This cover closes the belt side of a painting robot's upper arm. z = 0 is the arm's rim, z outward; (0, 0) is the shoulder axis, (0, 450) the elbow axis.
- Rim outline: radius 80 mm round the shoulder and 70 mm round the elbow, joined by a convex arc of 950 mm radius on the +x side and a concave one of 800 mm on the other.
- M4 threads at (−11, 507), (−35, 285), (87, 304), (87, 100), (−41, 120) and (−17, −64), all at z = 0.
- Pulleys and screw heads stand up to 8 mm above the rim at the shoulder axis, 5 mm at the elbow axis and 6 mm between them.
- Room outward: 30 mm.
- A foam strip 2 mm thick and 3 mm wide, 2 mm inside the outline, seals the joint and works at 1.3 mm.
- Paint mist; wiping with ketones and esters.
- 200 a year.

Solvent wiping and a long rim that must stay flat point to metal. A crowned shell of this outline is cast in sand from A356, with a 3.6 mm wall, then machined on its seat and painted.

The crown rises from 6.5 mm near the edge to 16 mm. That leaves 12.4 mm inside, over 4 mm above the highest screw heads. The curve also stiffens the shell between its screws and lets paint wipe off.

The edge seats metal to metal on a lip about 1.4 mm wide. Behind it a recess 1.3 mm deep, 6 mm wide at the bosses and open inward between them, holds the foam at its working height, whatever the screw torque.

Six bosses reach down to the rim's plane, so tightening does not bend the shell. Their M4 heads sink into 7.5 mm counterbores with 5 mm of metal under them. Two small M3 threads pass through the crown on the axes. An M3 × 4 set screw with thread-locker must close each one, or paint mist gets in to the drives.

The part in CadQuery (millimetres):

```python
"""Near arm cover."""

import math
import cadquery as cq

UPPER = 450  # shoulder axis to elbow axis
STOCK = 2.5  # left on cast faces that are machined
FOAM_SQUEEZED = 1.3
REBATE_AT = 1.8
REBATE_W = 6
CLEAR = {3: 3.4, 4: 4.5, 5: 5.5, 6: 6.6}
SINK = {3: 6, 4: 7.5}
GEAR_32_PCD = 132
JACK_ANGLE = 105
SHOULDER_R, ELBOW_R, BACK_R, FRONT_R = 80, 70, 950, 800
COVER_SCREWS = [(-11, 507), (-35, 285), (87, 304), (87, 100), (-41, 120)]
COVER_EDGE, COVER_H, COVER_CROWN, COVER_R, COVER_SEAT = 6.5, 16, 60, 4, 5
COVER_WALL = 3.6
BOSS_R = 10
Z = cq.Vector(0, 0, 1)
J2, J3 = cq.Vector(0, 0, 0), cq.Vector(0, UPPER, 0)


def arc_centre(r0, r1):
    """The point in front of the arm that lies r0 from the shoulder axis and r1 from the elbow axis."""
    v = (r0**2 - r1**2 + UPPER**2) / (2 * UPPER)
    return cq.Vector(-math.sqrt(r0**2 - v**2), v, 0)


BACK_C, FRONT_C = arc_centre(BACK_R - SHOULDER_R, BACK_R - ELBOW_R), arc_centre(FRONT_R + SHOULDER_R, FRONT_R + ELBOW_R)
LOW_SCREW = (GEAR_32_PCD / 2 * math.cos(math.radians(JACK_ANGLE)), -GEAR_32_PCD / 2 * math.sin(math.radians(JACK_ANGLE)))


def arm_ends(inset=0):
    """The corners where the arcs of the outline meet, anticlockwise from the low back one."""
    low, high = SHOULDER_R - inset, ELBOW_R - inset
    return [
        J2 + (J2 - BACK_C).normalized() * low,
        J3 + (J3 - BACK_C).normalized() * high,
        J3 + (FRONT_C - J3).normalized() * high,
        J2 + (FRONT_C - J2).normalized() * low,
    ]


def arm_outline(inset=0):
    ends = arm_ends(inset)
    return (
        cq.Workplane("XY")
        .moveTo(ends[0].x, ends[0].y)
        .threePointArc((BACK_C.x + BACK_R - inset, BACK_C.y), (ends[1].x, ends[1].y))
        .threePointArc((0, UPPER + ELBOW_R - inset), (ends[2].x, ends[2].y))
        .threePointArc((FRONT_C.x + FRONT_R + inset, FRONT_C.y), (ends[3].x, ends[3].y))
        .threePointArc((0, inset - SHOULDER_R), (ends[0].x, ends[0].y))
        .close()
    )


def dome(wall):
    """The crowned cover, or the room under it."""
    edge, top = 0.3 + wall * 1.2, COVER_H - wall
    foot = cq.Vector(edge, -STOCK, 0)
    rim = cq.Vector(edge + 0.3, COVER_EDGE - wall * 0.7, 0)
    crown = cq.Vector(COVER_CROWN, top, 0)

    # the crown's arc is level at the top and runs down to the rim
    crown_r = ((crown.x - rim.x) ** 2 + (top - rim.y) ** 2) / (2 * (top - rim.y))
    crown_c = cq.Vector(COVER_CROWN, top - crown_r, 0)

    # the rounding between the side and the crown
    r = COVER_R - wall / 2
    up = (rim - foot).normalized()
    inside = up.cross(Z)
    q = foot + inside * r - crown_c
    along = -q.dot(up) + math.sqrt(q.dot(up) ** 2 - q.dot(q) + (crown_r - r) ** 2)
    round_c = foot + up * along + inside * r
    out = (round_c - crown_c).normalized()
    side_end = foot + up * along
    round_mid = round_c + (out - inside).normalized() * r
    crown_end = crown_c + out * crown_r
    crown_mid = crown_c + (out + cq.Vector(0, 1, 0)).normalized() * crown_r

    solid = arm_outline(COVER_CROWN).extrude(top + STOCK).translate((0, 0, -STOCK))
    ends = arm_ends()
    # centre, start and end of each arc, anticlockwise; side is -1 where the arm lies outside the arc
    for centre, start, end, side in (
        (BACK_C, ends[0], ends[1], 1),
        (J3, ends[1], ends[2], 1),
        (FRONT_C, ends[3], ends[2], -1),
        (J2, ends[3], ends[0], 1),
    ):
        a, b = start - centre, end - centre
        turn = math.degrees(math.atan2(b.y, b.x) - math.atan2(a.y, a.x)) % 360
        inward = a.normalized() * -side
        axis = side * a.Length
        solid = solid.union(
            cq.Workplane(cq.Plane(origin=start, xDir=inward, normal=inward.cross(Z)))
            .moveTo(crown.x, crown.y)
            .threePointArc((crown_mid.x, crown_mid.y), (crown_end.x, crown_end.y))
            .threePointArc((round_mid.x, round_mid.y), (side_end.x, side_end.y))
            .lineTo(foot.x, foot.y)
            .lineTo(COVER_CROWN, -STOCK)
            .close()
            .revolve(turn, (axis, 0, 0), (axis, 1, 0))
        )
    return solid


def cones(spots, z, r0, r1, height):
    """Upright cones with their feet at z."""
    cone = cq.Solid.makeCone(r0, r1, height)
    return cq.Workplane("XY", origin=(0, 0, z)).pushPoints(spots).eachpoint(lambda loc: cone.moved(loc), True)


def arm_cover_room():
    # the hollow under an arm cover
    return (
        dome(COVER_WALL)
        .cut(cones(COVER_SCREWS + [LOW_SCREW], -STOCK, BOSS_R, BOSS_R + 1, 16))
        .cut(cones([(0, 0), (0, UPPER)], COVER_H - COVER_WALL - 2, 4, 6, 4))
    )


cover = dome(0).cut(arm_cover_room())

# seat
cover = cover.cut(cq.Workplane("XY").rect(1500, 1500).extrude(-10))

# for the gasket; the lip round it closes on the arm's rim
rebate = arm_outline(REBATE_AT).extrude(FOAM_SQUEEZED).cut(arm_outline(REBATE_AT + REBATE_W).extrude(FOAM_SQUEEZED))
cover = cover.cut(rebate)

# screw holes, sunk for the heads
screws = cq.Workplane("XY").pushPoints(COVER_SCREWS + [LOW_SCREW]).circle(CLEAR[4] / 2).extrude(COVER_SEAT)
heads = (
    cq.Workplane("XY", origin=(0, 0, COVER_SEAT))
    .pushPoints(COVER_SCREWS + [LOW_SCREW])
    .circle(SINK[4] / 2)
    .extrude(7)
)
cover = cover.cut(screws).cut(heads)

# tapped M3 through the crown, on the joint axes
tapped = (
    cq.Workplane("XY", origin=(0, 0, COVER_H))
    .pushPoints([(0, 0), (0, UPPER)])
    .circle(3 / 2)
    .extrude(-(COVER_WALL + 2))
)
cover = cover.cut(tapped)

result = cover
```
